- Job: a cross member that closes the front of a competition robot's frame above its ball intake, and backs the upper half of two soft bumpers.
- Datum: the line of its four vertical M6 bolts, at the robot's centre. The bolts stand 330.2 and 457.2 mm to each side.
- It rests on four blocks, 25.4 mm square, whose tops are 214.1 mm above the floor. The outer blocks end 469.9 mm from the centre.
- Sleeves of 12 mm outside diameter are available for the bolts, cut to suit.
- The bumpers' boards bear on a plane 12.7 mm ahead of the bolt line. A turning rubber roller begins 26.7 mm behind the bolt line.
- Balls of 203 mm pass underneath.
- Load: another robot may push its middle backwards with 600 N.
- The robot is close to its mass limit.
- One a year, used indoors.

The bumper plane sets the front face, and the roller limits the depth behind. A 25.4 mm square tube centred on the bolts meets the plane and leaves 14 mm to the roller. Its flat underside keeps 10.9 mm above a ball.

The longest free span is 660 mm. Taken as simply supported, 600 N at its middle gives 99 N m. A 2 mm wall in 6061-T6 then carries 73 MPa, so a heavier wall would only cost mass. The tube weighs about 0.47 kg.

Bolts tightened across a hollow tube would squash it. So the upper wall has 12.2 mm holes that let the sleeves through, and the lower wall has 6.6 mm holes. Each sleeve stands on the lower wall and takes the clamp there.

Sawing to 939.8 mm, flush with the outer blocks, and drilling in a jig is all it needs.

The model, in OpenSCAD:

```openscad
// Front tie. It closes the frame over the mouth, guards the roller and backs the front bumpers.

$fn = 96;
eps = 0.01;

INCH = 25.4;
CLEAR_6 = 6.6;  // clearance hole for an M6 screw
RAIL_W = INCH;
OUTER_Y = 18 * INCH;
INNER_Y = 13 * INCH;
TIE_Y = [-OUTER_Y, -INNER_Y, INNER_Y, OUTER_Y];
TIE_SLEEVE = 12;  // inside the tie, round each of its bolts
FRAME_HALF_Y = OUTER_Y + RAIL_W / 2;
TUBE = INCH;
THIN = 2;  // the wall of the front tie

// Holes down from the top, each at its point.
module drill_top(d, points, top, depth) {
    for (p = points)
        translate([p[0], p[1], top - depth - eps])
            cylinder(d = d, h = depth + 2 * eps);
}

// Stock tube along x, about the origin.
module box_tube(length, w = TUBE, h = TUBE, wall = THIN) {
    rotate([90, 0, 90])
        linear_extrude(height = length, center = true)
            difference() {
                square([w, h], center = true);
                square([w - 2 * wall, h - 2 * wall], center = true);
            }
}

difference() {
    box_tube(2 * FRAME_HALF_Y, wall = THIN);
    drill_top(TIE_SLEEVE + 0.2, [for (y = TIE_Y) [y, 0]], TUBE / 2, THIN);
    drill_top(CLEAR_6, [for (y = TIE_Y) [y, 0]], TUBE / 2, TUBE);
}
```
